Two rear legs of a barbecue cart, 20 mm square and 451.6 mm apart between centres, need a tie near their tops. Heights are from the ground. Each leg offers M5 screws through its rear wall at 697 and 753 mm, and they also pass a shelf's apron that lies on the leg. The tie carries the fork of a small grease cup on two M4 screws at 700 mm, 54 mm either side of the middle. The cup is drawn out to the rear beneath the tie, with its rim at up to 683.5 mm. When the cart is lifted by one end, up to 11 Nm goes into the top of a rear leg. It stands outdoors; 50,000 are made a year.

A tie that holds the legs square needs depth between its screws. This one is a shallow channel of 0.8 mm DC01 steel, 78 mm high, blanked in a compound die, folded on a brake and powder-coated.

It runs from 686 to 764 mm. That leaves 11 mm from each screw's centre to the edge, and 2.5 mm above the cup's rim. Its length, 471.6 mm, ends it flush with the legs' outer faces.

If the rail took the whole 11 Nm, its section through the two 5.5 mm screw holes has a modulus of about 1,200 mm³, so the stress is 9 MPa. Strength is no issue, but a flat strip this thin would buckle and rattle. A 10 mm lip along the top and another along the bottom stiffen it. They point to the rear, so the web lies flat on the aprons.

Two 4.5 mm holes take the fork's screws.

The part in FreeCAD (millimetres):

```python
"""Rear rail."""

import FreeCAD as App
import Part
from FreeCAD import Vector

T = 0.8  # sheet of the rail, and of the aprons between it and the legs
LEG = 20
LEG_X = 225 + T
LEG_Y = 152
BACK = LEG_Y + LEG / 2
BEND_R = 0.8
RAIL_BOLTS = (697, 753)
RAIL_LIP = 10
M4 = 4.5
M5 = 5.5
HOLDER_X = 54
HOLDER_Z = 700

HOLDER_SCREWS = [(s * HOLDER_X, HOLDER_Z) for s in (-1, 1)]

y, low, high = BACK + T, RAIL_BOLTS[0] - 11, RAIL_BOLTS[1] + 11
length = 2 * LEG_X + LEG


def bent_block(depth, height, corner, radius):
    """Box along X with its two long edges at the lowest Y rounded."""
    box = Part.makeBox(length, depth, height, corner)
    edges = [
        e
        for e in box.Edges
        if e.BoundBox.XLength > length / 2 and e.CenterOfMass.y < corner.y + depth / 2
    ]
    return box.makeFillet(radius, edges)


inside = bent_block(
    RAIL_LIP - T, high - low - 2 * T, Vector(-length / 2, y + T, low + T), BEND_R
)
rail = bent_block(
    RAIL_LIP, high - low, Vector(-length / 2, y, low), BEND_R + T
).cut(inside)

bolts = [(s * LEG_X, z) for s in (-1, 1) for z in RAIL_BOLTS]
holes = [
    Part.makeCylinder(d / 2, 3 * T, Vector(x, y - T, z), Vector(0, 1, 0))
    for d, points in ((M5, bolts), (M4, HOLDER_SCREWS))
    for x, z in points
]

result = rail.cut(holes)
Part.show(result)
```
